The touch console of an exercise trainer needs a rear wall that comes off for service, 300 a year. Distances run back from the console's front face and up from its floor's underside. Below, the floor's upturned lip has its rear face 62 back, with M3 nuts 19 up. Above, the screen's hood ends in a rear lap tilted 19 degrees, its top leaning back, with M3 nuts 72.5 back and 223.5 up. All nuts sit 70 to either side of the middle. The side plates, 210 over their outer faces, are cut to follow this wall. Switch bodies reach 57 back and up to 64 above the floor; the display is slim and parallel to the lap. Hands grip the edges.

One bent sheet can join the two laps. It starts on the hood's lap and runs down parallel to the screen for 108, which keeps the case thin behind the display. Then it steps out through a 66 degree bend and a 27 mm slope, turns back 47 degrees and drops straight for about 105 to the floor. The lower part's inner face lies 62 back, flat on the floor's lip and 5 clear of the switches.

It is 210 wide, so it covers the edges of both side plates. I choose 2 mm DC01, which bends at an inner radius of 2 and is stiff enough to be tumbled; that breaks the edges that hands grip. Four 3.4 holes, two at each lap, take M3 screws from behind, so service needs one screwdriver. Powder coating follows the tumbling.

CAD program (CadQuery, mm):

```python
"""Console back. Y runs to the rear and Z up; the console's front face lies at y = 47 and its floor's underside at z = 836."""

import math
import cadquery as cq

CLEAR = {3: 3.4, 4: 4.5, 5: 5.5, 6: 6.6, 8: 9}  # ISO 273
RAIL_H = 30
RAIL_Z = 800
RAIL_TOP = RAIL_Z + RAIL_H
SHELF_T = 6
CONSOLE_W, CASE_T, CONSOLE_FRONT, CONSOLE_BACK, CONSOLE_Z = 210, 1.5, 47, 109, RAIL_TOP + SHELF_T
BACK_T = 2
PANEL_TOP = 932
SCREEN_TILT, HOOD_RISE, HOOD_BEND_R, HOOD_FACE, HOOD_R, HOOD_LAP = 19, 8, 40, 133, 14.5, 18
BACK_SLOPE, BACK_STEP, BACK_SCREW_X, FLOOR_LIP, FLOOR_T = 108, 66, 70, 28, 3


class Strip:
    def __init__(self, plane, start, heading, t, runs):
        self.plane, self.start, self.heading, self.t, self.runs = plane, start, heading, t, runs


def polar(r, angle, about=(0, 0)):
    return about[0] + r * math.cos(math.radians(angle)), about[1] + r * math.sin(math.radians(angle))


def stations(strip):
    """Point and heading at the start of each run, and at the strip's end."""
    out = [(strip.start, strip.heading)]
    for run in strip.runs:
        at, heading = out[-1]
        if isinstance(run, tuple):
            angle, r = run[0], run[1] + strip.t if run[0] > 0 else -run[1]
            out.append((polar(r, heading + angle - 90, polar(r, heading + 90, at)), heading + angle))
        else:
            out.append((polar(run, heading, at), heading))
    return out


def draw_runs(section, runs, points):
    for run, point in zip(runs, points):
        if isinstance(run, tuple):
            section = section.tangentArcPoint(point, relative=False)
        else:
            section = section.lineTo(*point)
    return section


def section_of(strip):
    """The strip's section, on its plane."""
    under = [at for at, _ in stations(strip)]
    over = [polar(strip.t, heading + 90, at) for at, heading in stations(strip)]
    section = draw_runs(cq.Workplane(strip.plane).moveTo(*under[0]), strip.runs, under[1:])
    return draw_runs(section.lineTo(*over[-1]), strip.runs[::-1], over[-2::-1]).close()


HOOD = Strip("YZ", (CONSOLE_FRONT + CASE_T, PANEL_TOP), 90, CASE_T, [HOOD_RISE, (-SCREEN_TILT, HOOD_BEND_R), HOOD_FACE, (-180, HOOD_R), HOOD_LAP])


def on_strip(strip, run, along, out=0):
    """The plane of a flat of a strip that lies on the YZ plane, that far along it; its Z looks out through the sheet."""
    at, heading = stations(strip)[run]
    return cq.Plane(
        origin=(0, *polar(out, heading + 90, polar(along, heading, at))),
        xDir=(1, 0, 0),
        normal=(0, *polar(1, heading + 90)),
    )


BACK_HEADING = 270 - SCREEN_TILT
BACK_START = on_strip(HOOD, 4, 1, CASE_T).origin.toTuple()[1:]


def back_strip():
    """Down the slope behind the screen, out by a step to the case's full depth, and down to the floor."""
    def runs(step, drop):
        return Strip("YZ", BACK_START, BACK_HEADING, BACK_T, [BACK_SLOPE, (BACK_STEP, BACK_T), step, (SCREEN_TILT - BACK_STEP, BACK_T), drop])

    step = (CONSOLE_BACK - stations(runs(0, 0))[-1][0][0]) / polar(1, BACK_HEADING + BACK_STEP)[0]
    return runs(step, stations(runs(step, 0))[-1][0][1] - CONSOLE_Z)


BACK = back_strip()
LAP_SCREWS = on_strip(HOOD, 4, HOOD_LAP / 2 + 1)
LIP_SCREWS = cq.Plane(origin=(0, CONSOLE_BACK - FLOOR_T, CONSOLE_Z + FLOOR_LIP - 9), xDir=(1, 0, 0), normal=(0, 1, 0))

back = section_of(BACK).extrude(CONSOLE_W / 2, both=True)
for plane in (LAP_SCREWS, LIP_SCREWS):
    back = back.cut(
        cq.Workplane(plane)
        .pushPoints([(-BACK_SCREW_X, 0), (BACK_SCREW_X, 0)])
        .circle(CLEAR[3] / 2)
        .extrude(FLOOR_T + BACK_T)
    )

result = back
```
